- Moving jaw of a bench vise, with the slide that guides it.
- Datum: gripping plane, jaws closed; heights from the tunnel floor.
- Tunnel: 48 wide, 55 high. Its roof starts 17.5 mm behind the datum; the floor bears to 21 mm ahead. Travel 100 mm.
- Plate: 100 x 18 x 10 mm, middle at 101 mm, two M5 screws 50 mm apart.
- Screw: 16 mm, axis at 31 mm. Its thrust washer, 24 mm across, bears 61 mm ahead.
- Inside, a 23 mm spring, 24 mm long as fitted, pushes the front wall from a 28 mm washer whose face is 38 mm behind the thrust face.
- A fixed nut on the floor, 27 mm wide and 44.5 mm high, reaches 19 to 101 mm behind the datum.
- Load: 11.8 kN on the plate.
- Work must reach 50 mm down.
- Low cost; 4,000 a year.

The plate is pushed 70 mm above the screw, so the slide carries 11.8 kN x 70 mm = 826 N m. A deep box section suits this: 45 mm wide and 53 mm high at its weakest, open below for nut and screw. Its top sees about 62 MPa of tension and its rails about 103 MPa of compression, which grey iron takes.

It is sand cast round a channel core and milled in three set-ups. Only the underside, the top and an 8 mm band along each upper side are machined to run in the tunnel, with 0.2 mm of play a side.

The channel is 32 mm wide and clears the nut by 2.5 mm. It ends at a front wall 14 mm thick, which leaves the spring its 24 mm. The slide reaches 198 mm behind the gripping plane, so 80 mm stays under the roof at full travel. Work reaches 55 mm down. An 11 mm radius eases the throat, where the jaw bends most.

The part in CadQuery (millimetres):

```python
"""Front jaw. The gripping plane is at x = 59 and the tunnel floor at z = 44; ahead is +x."""

import math

import cadquery as cq

DRAFT, STOCK = 1, 2
EDGE_R = 1.5
JAW_W, JAW_LINE = 100, 59  # the plates meet at x = JAW_LINE
PLATE_T, PLATE_H, PLATE_Z = 10, 18, 145
LEDGE = PLATE_Z - PLATE_H / 2
BLOCK_BACK, BLOCK_NOSE = 21, 4.5  # the block that carries a plate, from the jaw line
BLOCK_Z0, BLOCK_Z1 = 128.5, 152.5
WING_Y, WING_Z0, WING_Z1 = 47, 105, 130  # each jaw flares from its neck to this half width
PLATE_SCREW_GAP = 50
PLATE_TAP, PLATE_DRILL = (5, 8.5), (4.2, 10)  # diameter and depth
TUNNEL_W, FLOOR, ROOF = 48, 44, 99
PLAY = 0.2  # a side, off the slide
SLIDE_END, SLIDE_Y, BAND_H, WAY_END, RUN_OUT_D = -139, 22.5, 8, 50, 16
NECK_X, NECK_Y, THROAT_Z, THROAT_R, FRONT = 81, 24.5, 97.5, 11, 122
JAW_ARCH = [(80, 150, 3), (110, 131), (120, 106, 2)]
JAW_LIP = [(124.5, 103, 2), (FRONT, 95, 10)]
JAW_WING = [(77, 46), (126, 27.5)]  # x and half width
THRUST_X, THRUST_D = 120, 29
CHANNEL_R, CHANNEL_END, WALL_BORE = 16, 106, 17
AXIS_Z = 75
plate_screws = (-PLATE_SCREW_GAP / 2, PLATE_SCREW_GAP / 2)


def cut_away(part, x0, x1, y, z0, z1):
    """Removes the box from x0 to x1, -y to y and z0 to z1."""
    centre = ((x0 + x1) / 2, 0, (z0 + z1) / 2)
    return part.cut(cq.Workplane("XY", origin=centre).box(abs(x1 - x0), 2 * y, z1 - z0))


def cut_to_width(part, x0, x1, width, z0):
    """Removes both sides of what lies from x0 to x1, above z0."""
    sides = (
        cq.Workplane("XY", origin=((x0 + x1) / 2, 0, z0))
        .pushPoints([(0, -width), (0, width)])
        .box(x1 - x0, width, 40, centered=(True, True, False))
    )
    return part.cut(sides)


def blind_hole(origin, thread, drill):
    """A thread, then the drilled hole, which ends in a 140 degree point; it runs along x from the origin."""
    (d0, depth0), (d1, depth1) = thread, drill
    point = d1 / 2 * math.tan(math.radians(20))
    return (
        cq.Workplane("XY", origin=origin)
        .polyline([(0, 0), (0, d0 / 2), (depth0, d0 / 2), (depth0, d1 / 2), (depth1, d1 / 2), (depth1 + point, 0)])
        .close()
        .revolve(360, (0, 0, 0), (1, 0, 0))
    )


def corners(x0, x1, z0, z1):
    return [(x0, z0), (x1, z0), (x1, z1), (x0, z1)]


def drafted(outline, y, arch=()):
    """A side outline, closed by an arch if it has one, drawn out to -y and y with draft from the parting plane."""
    sketch = cq.Workplane("XZ")
    if arch:
        sketch = sketch.moveTo(*arch[0][:2]).threePointArc(arch[1][:2], arch[2][:2])
        rest = outline
    else:
        sketch = sketch.moveTo(*outline[0][:2])
        rest = outline[1:]
    for p in rest:
        sketch = sketch.lineTo(*p[:2])
    side = cq.Face.makeFromWires(sketch.close().val())
    for x, z, radius in [p for p in (*outline, *arch) if len(p) == 3]:
        corner = min(side.Vertices(), key=lambda v: (v.Center() - cq.Vector(x, 0, z)).Length)
        side = side.fillet2D(radius, [corner])

    out = cq.Vector(0, -y, 0)
    inset = y * math.tan(math.radians(DRAFT))
    straight = cq.Solid.extrudeLinear(side, out)
    walls = [f for f in straight.Faces() if abs(f.Center().y + y / 2) < y / 4]

    def far_end(p):
        """Where the draft line from a point of the outline ends."""
        vertex = cq.Vertex.makeVertex(p.x, p.y, p.z)
        normals = [w.normalAt(p).normalized() for w in walls if w.distance(vertex) < 1e-4]
        n0, n1 = normals[0], normals[-1]
        return p + out - (n0 + n1) * (inset / (1 + n0.dot(n1)))

    skin, rim = [side], []
    for edge in side.Edges():
        a, b = edge.startPoint(), edge.endPoint()
        a1, b1 = far_end(a), far_end(b)
        if edge.geomType() == "CIRCLE":
            # a round corner becomes part of a cone
            c = edge.arcCenter()
            sector = cq.Solid.revolve(
                cq.Wire.makePolygon([c, a, a1, c + out], close=True),
                [],
                math.degrees((a - c).getAngle(b - c)),
                c,
                c + (a - c).cross(b - c),
            )
            skin.append([f for f in sector.Faces() if f.geomType() == "CONE"][0])
            rim.append(cq.Edge.makeThreePointArc(a1, far_end(edge.positionAt(0.5)), b1))
        else:
            skin.append(cq.Face.makeFromWires(cq.Wire.makePolygon([a, b, b1, a1], close=True)))
            rim.append(cq.Edge.makeLine(a1, b1))
    skin.append(cq.Face.makeFromWires(cq.Wire.assembleEdges(rim)))
    half = cq.Solid.makeSolid(cq.Shell.makeShell(skin))
    return cq.Workplane(obj=half).mirror("XZ", union=True)


def horn(outline, arch, neck_y, wing):
    """A jaw's arched back: a side outline, flared from the neck and tapered in plan."""
    far = 200
    flare = (
        cq.Workplane("YZ")
        .moveTo(WING_Y, WING_Z1)
        .lineTo(WING_Y, far)
        .lineTo(0, far)
        .lineTo(0, 0)
        .lineTo(neck_y, 0)
        .lineTo(neck_y, WING_Z0)
        .tangentArcPoint((WING_Y, WING_Z1), relative=False)
        .close()
        .extrude(far, both=True)
    )
    plan = (
        cq.Workplane("XY")
        .polyline([(-far, 0), (-far, wing[0][1]), *wing, (far, wing[1][1]), (far, 0)])
        .close()
        .extrude(far)
    )
    half = drafted(outline, WING_Y + 1, arch=arch).intersect(flare).intersect(plan)
    # the long edge between the arch and the tapered side
    half = half.edges(cq.selectors.NearestToPointSelector((100, 37, 140))).fillet(EDGE_R)
    return half.mirror("XZ", union=True)


def jaw_block():
    """The block behind a plate, as cast."""
    back, nose, seat = (JAW_LINE + x for x in (BLOCK_BACK, BLOCK_NOSE, PLATE_T - STOCK - 1))
    ledge, top = LEDGE + STOCK + 1, BLOCK_Z1 + STOCK + 1
    return drafted(
        [(back, BLOCK_Z0), (nose, BLOCK_Z0), (nose, ledge), (seat, ledge + 3), (seat, top), (back, top)],
        JAW_W / 2 + STOCK,
    )


def machine_jaw(part):
    """Top, ends, plate seat and screw holes of a jaw block."""
    seat, x0, x1 = JAW_LINE + PLATE_T, JAW_LINE - BLOCK_BACK - 5, JAW_LINE + BLOCK_BACK + 5
    part = cut_away(part, x0, x1, JAW_W, BLOCK_Z1, BLOCK_Z1 + 10)
    part = cut_away(part, seat, JAW_LINE, JAW_W, LEDGE, BLOCK_Z1)
    part = cut_to_width(part, x0, x1, JAW_W, BLOCK_Z0 - 1)
    for y in plate_screws:
        part = part.cut(blind_hole((seat, y, PLATE_Z), PLATE_TAP, PLATE_DRILL))
    return part


def channel():
    """The room for screw and nut under the slide, open below and behind."""
    return (
        cq.Workplane("YZ", origin=(CHANNEL_END, 0, 0))
        .moveTo(-CHANNEL_R, 0)
        .lineTo(-CHANNEL_R, AXIS_Z)
        .threePointArc((0, AXIS_Z + CHANNEL_R), (CHANNEL_R, AXIS_Z))
        .lineTo(CHANNEL_R, 0)
        .close()
        .extrude(SLIDE_END - CHANNEL_END - 25)
    )


def cast_front_jaw():
    """The front jaw with its machining stock, before the channel is cored."""
    low, band = FLOOR - STOCK, ROOF - BAND_H
    under = [(FRONT, low), (NECK_X, low), (NECK_X, band), (WAY_END - 5, band)]
    throat = [
        (WAY_END - 5, THROAT_Z),
        (NECK_X, THROAT_Z, THROAT_R),
        (NECK_X, BLOCK_Z0 - 4, 6),
        (NECK_X - 8, BLOCK_Z0 + 2),
        (NECK_X - 4, BLOCK_Z1 + 2),
    ]
    return (
        horn(JAW_LIP + under + throat, JAW_ARCH, NECK_Y, JAW_WING)
        .union(jaw_block())
        # slide, and the guide band along its top
        .union(drafted(corners(SLIDE_END, NECK_X + 5, low, THROAT_Z - 2), SLIDE_Y))
        .union(drafted(corners(SLIDE_END, WAY_END, band, ROOF + STOCK), TUNNEL_W / 2 + STOCK))
    )


jaw = machine_jaw(cast_front_jaw().cut(channel()))

# ways: underside, top, and a band on each side
jaw = cut_away(jaw, SLIDE_END - 1, FRONT + 1, TUNNEL_W, 0, FLOOR + PLAY)
jaw = cut_away(jaw, SLIDE_END - 1, WAY_END + 1, TUNNEL_W, ROOF - PLAY, ROOF + 10)
bands = (
    cq.Workplane("XY", origin=(0, 0, ROOF))
    .pushPoints([((SLIDE_END + WAY_END) / 2, side * (TUNNEL_W / 2 - PLAY + RUN_OUT_D / 2)) for side in (-1, 1)])
    .slot2D(WAY_END - SLIDE_END + 2 + RUN_OUT_D, RUN_OUT_D)
    .extrude(-BAND_H - 1)
)
jaw = jaw.cut(bands)

# thrust face and bore
thrust = cq.Workplane("YZ", origin=(THRUST_X, 0, AXIS_Z))
jaw = jaw.cut(thrust.circle(THRUST_D / 2).extrude(10))
bore = cq.Workplane("YZ", origin=(THRUST_X, 0, AXIS_Z)).circle(WALL_BORE / 2).extrude(-(THRUST_X - CHANNEL_END + 2))
jaw = jaw.cut(bore)

result = jaw
```
